Needed: 108,000 small separators a year, 36 for each crossed roller bearing.

Each one sits between two neighbouring steel rollers, 6 mm across and 5.8 long, whose axes stand at right angles to each other. The rollers' centres are 10° apart on an 85 mm circle, which leaves 1.41 mm between their surfaces on the line of centres. Round them, the raceways form a square channel 6.02 mm wide.

The separator must keep the rollers from rubbing and hold them crossed. It floats, and carries only the push of one roller on the next. The last roller goes in through a side hole once all the others are in place, and the whole row must then still open by 1.85 mm. The bearing is greased and runs at 0 to 40 °C, in air that may be damp before the unit is sealed.

At 108,000 a year a mould is the obvious tool, and PA6 slides well on greased steel. The disc is 5.6 mm across, so it floats in the 6.02 mm channel, and 2.4 mm thick at most.

Each face has a cylindrical hollow, the two turned at right angles to match the crossed rollers. Their radius is 3.05 mm, just over the roller's 3.0, so a roller seats without gripping. Both hollows open along the mould's pull, and the parting lies in the middle plane.

The floors of the hollows are 1.15 mm apart. This waist decides whether the last roller goes in. The rollers converge inward and touch each spacer off centre, so I estimate only 3.2 mm of play round the row, and about 2.0 with the thickest spacers swollen by damp, against the 1.85 needed. That is to be tested, and each lot's waist is gauged. A 1.5 mm hole through the middle holds grease.

CAD program (FreeCAD, mm):

```python
"""Spacer. Lies between two crossed rollers: a hollow along x on top, and one along y below."""

import FreeCAD as App
import Part
from FreeCAD import Vector

SPACER_D = 5.6
SPACER_T = 2.4
SPACER_WAIST = 1.15  # each lot is gauged to 0.02 either way; leaves the row play for the last roller and for damp
SPACER_CUP_R = 3.05
SPACER_HOLE_D = 1.5  # holds grease

reach = SPACER_WAIST / 2 + SPACER_CUP_R
spacer = Part.makeCylinder(SPACER_D / 2, SPACER_T, Vector(0, 0, -SPACER_T / 2))
top_cup = Part.makeCylinder(SPACER_CUP_R, 2 * SPACER_D, Vector(-SPACER_D, 0, reach), Vector(1, 0, 0))
bottom_cup = Part.makeCylinder(SPACER_CUP_R, 2 * SPACER_D, Vector(0, SPACER_D, -reach), Vector(0, -1, 0))
hole = Part.makeCylinder(SPACER_HOLE_D / 2, 2 * SPACER_T, Vector(0, 0, -SPACER_T))
spacer = spacer.cut(top_cup).cut(bottom_cup).cut(hole).removeSplitter()

result = spacer
Part.show(result)
```
